Between the corset and the belt of a back-support suit the lower back would lie open, with two elastic bands running across it. This part joins corset to belt over the bands. Datum: the spine between the shoulder blades; distances run down the back.

- The corset's hem lies at 247 mm. The part may be sewn to the corset's inside anywhere above it.
- The belt begins at 294 mm. A strap sewn on the belt covers 304 to 342 mm and can hold the part's lower end.
- A felt stack on the middle line, 28 mm wide, reaches down to 190 mm under the corset.
- The bands reach about 100 mm to each side and must stay covered and free to slide.
- The wearer bends sideways by 30° and twists by 30°, with little resistance.
- His lower back also bends from 15° backward to 45° forward, about an axis some 85 mm beneath the part. All places above are those of a stoop, with 30° of this bend.
- Sweat; easy to see from behind.
- 300 a year.

Side bend and stoop decide the length. At 102 mm from the spine, 30° to the side lengthens the edge by 102 × 0.524 = 53 mm. The last 15° forward add 85 × 0.262 = 22 mm, which makes 75 mm. From hem to belt strap there are only 57 mm, so cloth sewn at the hem would have to more than double. I start the panel at 118 mm, high inside the corset. About 170 mm then lies free between the seams and stretches by 75 / 170 = 44% at most, which polyester-elastane knit does easily.

The upper end meets the felt stack, so it forks. A gap 34 mm wide and 78 mm deep clears the felt by 3 mm on each side and 6 mm at the root. The panel is 160 mm wide at the top and 204 mm from the hem down, which covers the bands. Its foot, at 341 mm, ends under the belt strap.

Yellow knit, 1 mm thick, is cut by laser in one piece.

The model, in FreeCAD:

```python
"""Waist panel. Joins corset and belt over the bands. It is stitched at its two ends only, high up inside the corset and with the belt strap to the belt,
so that all of its length stretches or folds as the lower back moves."""

import math
import FreeCAD as App
import Part
from FreeCAD import Vector

CLOTH, LINING = 0.5, 0.3  # 600D polyester shell; lining of 210D polyester or mesh
COVERS = CLOTH + LINING
HEAVY_CLOTH = 1  # 1000D polyester of the keepers; stretch knit of waist and side panels; patches, hook tape, rib straps and 25 mm webbing
TAPE = 0.4  # edge binding; what crosses a bound edge lies this far above the shell
PLATE = 1
BAR = 3
BACK_FELT = 4
BACK_FOAM = BAR
BELT_FOAM = 5
BACK_AT = (-250, 781, 14)  # x, z and slope of the back, between the shoulder blades
BELT_AT = (42, 677, 43)
WAIST_FOLD = 25
WAIST_HALF = [(196, 17, 12), (118, 17, 3), (118, 80, 3), (235, 102, 100), (341, 102, 3)]  # down the back; it forks round the spine strips
FAR = 1500  # more than any pattern is long
SPARE = 5  # how far the cutting tools reach past the cloth
ACROSS = Vector(0, 1, 0)


def normal(slope):
    """The direction away from the wearer; it leans back from the vertical by slope."""
    return Vector(math.sin(math.radians(slope)), 0, math.cos(math.radians(slope)))


def raised(x, z, slope, lift):
    """A point on the wearer's middle plane, lifted away from him."""
    return Vector(x, 0, z) + normal(slope) * lift


def both_edges(rows):
    """The outline of a piece that is the same to each side of its length, from one edge."""
    return [*rows, *((u, -v, r) for u, v, r in rows[::-1])]


def flat_pattern(outline, thick):
    """The outline, rows of (u, v, corner radius), as a flat sheet."""
    points = [Vector(u, v, 0) for u, v, _ in outline]
    sheet = Part.Face(Part.makePolygon(points + points[:1])).extrude(Vector(0, 0, thick))
    for u, v, radius in outline:
        corner = [e for e in sheet.Edges if math.hypot(e.CenterOfMass.x - u, e.CenterOfMass.y - v) < 1e-4]
        sheet = sheet.makeFillet(radius, corner)
    return sheet


UNDER_CORSET = BACK_FOAM + PLATE + COVERS + 2 * BACK_FELT
ON_BELT = BELT_FOAM + COVERS + TAPE
thick = HEAVY_CLOTH

# The fold between back and belt; the back is the XY plane, with X toward the feet
bend = BELT_AT[2] - BACK_AT[2]
angle = math.radians(bend)
back = raised(*BACK_AT, UNDER_CORSET - TAPE - HEAVY_CLOTH)
belt = raised(*BELT_AT, ON_BELT)
corner = (belt - back).dot(normal(BELT_AT[2])) / math.sin(angle)
fold_start = corner - WAIST_FOLD * math.tan(angle / 2)
fold_axis = Vector(fold_start, 0, -WAIST_FOLD)
middle = WAIST_FOLD + thick / 2  # the pattern keeps its length halfway through the cloth
width = angle * middle

# The flat pattern is longer past the fold than the inside of the cloth
longer = angle * thick / 2
outline = both_edges([(u + longer if u > fold_start else u, v, r) for u, v, r in WAIST_HALF])
pattern = flat_pattern(outline, thick)

on_back = pattern.common(Part.makeBox(fold_start, 2 * FAR, thick + 2, Vector(0, -FAR, -1)))
on_belt = pattern.common(Part.makeBox(FAR, 2 * FAR, thick + 2, Vector(fold_start + width, -FAR, -1)))
on_belt.translate(Vector(-width, 0, 0))
on_belt.rotate(fold_axis, ACROSS, bend)

# The large corner radius runs on into the fold
(u0, v0, _), (u1, half_width, corner_radius) = WAIST_HALF[2:4]
curve_end = u1 + corner_radius * math.tan(math.atan2(half_width - v0, u1 - u0) / 2)


def rolled_curve(radius):
    """The part of the rounded corner that lies in the fold, at a radius from the fold's axis."""
    points = []
    for k in range(13):
        u = fold_start + (curve_end - fold_start) * k / 12
        v = half_width - corner_radius + math.sqrt(corner_radius ** 2 - (curve_end - u) ** 2)
        turn = (u - fold_start) / middle
        points.append(fold_axis + Vector(radius * math.sin(turn), v, radius * math.cos(turn)))
    curve = Part.BSplineCurve()
    curve.interpolate(points)
    return curve.toShape()


def section(y0, y1, z0, z1):
    """A rectangle across the start of the fold."""
    spots = [(y0, z0), (y1, z0), (y1, z1), (y0, z1), (y0, z0)]
    return Part.Face(Part.makePolygon([Vector(fold_start, y, z) for y, z in spots]))


fold = section(-half_width - SPARE / 2, half_width + SPARE / 2, 0, thick).revolve(fold_axis, ACROSS, bend)

curved = Part.makeRuledSurface(rolled_curve(WAIST_FOLD - 1), rolled_curve(WAIST_FOLD + thick + 1))
curved_waste = curved.extrude(Vector(0, SPARE, 0))
straight = section(half_width, half_width + SPARE, -1, thick + 1)
straight.rotate(fold_axis, ACROSS, math.degrees((curve_end - fold_start) / middle))
straight_waste = straight.revolve(fold_axis, ACROSS, bend)
waste = [curved_waste, straight_waste]
waste += [w.mirror(Vector(0, 0, 0), ACROSS) for w in waste]
fold = fold.cut(waste)

result = on_back.fuse([fold, on_belt])
Part.show(result)
```
